A combat robot's lower jaw rocks over a roller at the front of the frame, and the roller must turn with it under full bite.

Requirements:
- It turns on a fixed, greased bar of 12.65 mm diameter, between two lugs whose faces are 35.6 mm apart.
- The jaw's two hardened steel edges bear on it. Each is 9.53 mm wide, with 10.1 mm between them, centred between the lugs.
- Load: 23 kN in the hardest bite, 39 kN if the jaw is stopped alone.
- A frame edge passes 10.5 mm from the bar's axis.
- Motion is slow, part of a turn each way, with dust and debris about.
- One a year.

Contact pressure decides this part. At 19.05 mm diameter the roller leaves 1 mm to the frame's edge. Over 2 x 9.53 mm of steel on steel, 23 kN gives √(23,000 x 115,000 / (π x 9.525 x 19.06)) = 2,150 MPa, and 39 kN gives 2,800 MPa. Only a hardened steel bears that, so it is O1 at 56 HRC.

It is turned from bar, hardened, then ground inside and out, and blackened. The 12.7 mm bore leaves 0.05 mm for grease on the bar, and a wall of 3.2 mm. The length of 35.2 mm gives 0.2 mm of play at each lug and keeps both jaw edges well inside the ends. Chamfers of 0.5 mm on all four edges help it onto the bar.

The part in CadQuery (millimetres):

```python
"""Lift roller. The lower jaw rolls over it: 2.1 GPa under the 23 kN of a bite at full stroke, 2.8 GPa under the 39 kN of a jaw that is stopped alone."""

import cadquery as cq

LUG_GAP = 35.6
ROLLER_D = 19.05
PIN_BORE = 12.7
PIN_LEAD = 0.5
SIDE_PLAY = 0.2
outside = ROLLER_D
bore = PIN_BORE
length = LUG_GAP - 2 * SIDE_PLAY
lead = PIN_LEAD
bore_lead = PIN_LEAD

result = (
    cq.Workplane("XY")
    .circle(outside / 2)
    .extrude(length)
    .faces("<Z or >Z")
    .edges()
    .chamfer(lead)
    .cut(cq.Workplane("XY").circle(bore / 2).extrude(length))
    .edges(cq.selectors.RadiusNthSelector(0))
    .chamfer(bore_lead)
)
```
